A 3 mm ABS skirt hangs round the base of a robot, and six of these blocks join it to the steel plate above. That makes 900 a year.

Take the screw's axis at the plate's underside as origin. The plate has an M4 thread there, 3 mm long. The skirt's inner face is upright and straight, 4.5 mm outboard of the axis, and runs down from an upper edge 1 mm below the plate. Its outer face must show no fastening. The screw is driven from below, and its tip should stand about 3 mm above the plate, where it backs the rim of the next cover.

Allow for a pull of 100 N at one block, when someone lifts the robot by its skirt. Stay within 12 mm inboard of the axis: a wheel turns beyond. Blocks on the left and right should be interchangeable.

With nothing to show outside, the block is glued to the skirt and screwed to the plate. The block is 40 long and 20 high, and the skirt covers the lower 19 of that. Less the screw's slot the glued face is about 630 mm², so 100 N puts only 0.16 MPa on the glue.

A ledge 6 thick takes the screw. An M4 x 12 then passes the 3 mm plate and stands 3 above it, as asked. Under the ledge a slot 9 wide gives room for the 7 mm head and the key, open from below.

Inboard the block ends 7 from the axis. Its underside slopes up from the skirt, which leaves material where the glue pulls and saves it elsewhere. The shape is symmetrical along the skirt, so turning it round serves the other side.

I have it sintered from nylon powder: blocks this small fill gaps in other builds, and no mould is needed.

The part in build123d (millimetres):

```python
"""Skirt block."""

from build123d import *

COVER = 3  # wall of the ABS covers
CLEAR = {2.5: 2.9, 3: 3.4, 4: 4.5, 5: 5.5, 6: 6.6}
HIGH = (Align.CENTER, Align.CENTER, Align.MAX)
SIDES = (1, -1)
BASE_X = 220
SKIRT_SCREWS, SKIRT_LEDGE = [(s * 212.5, y) for s in SIDES for y in (-180, 0, 180)], 6  # driven from below; their tips back the rim of the shell

reach = BASE_X - COVER - SKIRT_SCREWS[0][0]
with BuildPart() as block:
    with BuildSketch(Plane.XZ):
        Polygon((reach, 0), (-7, 0), (-7, -9), (reach - 3, -20), (reach, -20), align=None)
    extrude(amount=20, both=True)
    with Locations((0, 0, -SKIRT_LEDGE)):  # room for the screw's head
        Box(20, 9, 20, align=HIGH, mode=Mode.SUBTRACT)
    Hole(CLEAR[4] / 2)

result = block.part
```
